The mower's removable front panel needs a firm support along its lower edge, standing on the fixed ledge of the apron.

Use the panel's rear face as datum: x from the machine's centre, s upward along the panel. The panel leans back 38 degrees from vertical. The ledge is horizontal, and its top meets the rear face's plane at s = −1.3 mm. It runs 63 mm back from there. The panel has 6.6 mm holes at x = ±77, s = 70 and x = ±141, s = 48. Its lower edge has an air slot 168 mm wide, up to s = 17, which must stay open. Near its top and at its sides the panel is also screwed to tabs on the hood's rails.

Panel and electronics weigh about 6 kg, and someone may push on it with 300 N. The panel comes off often, from the front, with one hand tool. Wet and dusty. 150 a year.

One flat plate can reach all four holes and stand on the ledge, so I cut a bridge shape from 6 mm S235 by laser. At 6 mm the plate takes M6 threads one diameter deep. The screws then go in from the front, with no loose nuts behind.

The plate lies against the panel's rear face, 320 mm wide. Two feet, each 64 mm wide, stand on the ledge either side of a 192 mm notch. The notch clears the air slot by 12 mm at each end.

The feet are cut square, although the plate leans. They touch the ledge along their rear edge and open 3.7 mm at the front, which gives the weld a groove.

A 300 N push, about 60 mm above the ledge, bends the feet with 18 N m. That is about 23 MPa.

The part in CadQuery (millimetres):

```python
"""Hood stay. Leans on the apron's ledge, behind the front panel.

Drawn where it sits in the mower: x to the right, y to the rear, z up from the ground.
The brief's s runs along PANEL's y; s = 0 on the panel's rear face lies at y = -588.4, z = 358.8.
"""

import math
import cadquery as cq

SIDES = (-1, 1)
APRON_Z = 270
APRON_SLOPE = 35
APRON_L = 153
LEDGE_Z = APRON_Z + APRON_L * math.sin(math.radians(APRON_SLOPE))
PANEL_Y, PANEL_Z, PANEL_LEAN, SKIN = -590, 360, 38, 2
LOW_SLOT = (168, 17)
STAY_SCREWS = ((77, 70), (141, 48))
STAY_T = 6


def sin(degrees):
    return math.sin(math.radians(degrees))


def cos(degrees):
    return math.cos(math.radians(degrees))


def symmetric(*half):
    return [*half, *((-x, y) for x, y in reversed(half))]


PANEL = cq.Plane((0, PANEL_Y, PANEL_Z), (1, 0, 0), (0, -cos(PANEL_LEAN), sin(PANEL_LEAN)))
HOOD_SCREWS = [(side * x, s) for x, s in STAY_SCREWS for side in SIDES]

foot = (LEDGE_Z - PANEL_Z + (SKIN + STAY_T) * sin(PANEL_LEAN)) / cos(PANEL_LEAN)
corners = symmetric((LOW_SLOT[0] / 2 + 12, 45), (LOW_SLOT[0] / 2 + 12, foot), (160, foot), (160, 62), (90, 88))
outline = cq.Sketch().polygon([*corners, corners[0]]).vertices("not <Y").fillet(10).reset()

stay = (
    cq.Workplane(PANEL)
    .workplane(offset=-SKIN - STAY_T)
    .placeSketch(outline)
    .extrude(STAY_T)
    .pushPoints(HOOD_SCREWS)
    .circle(6 / 2)  # M6
    .cutBlind(STAY_T)
)

result = stay
```
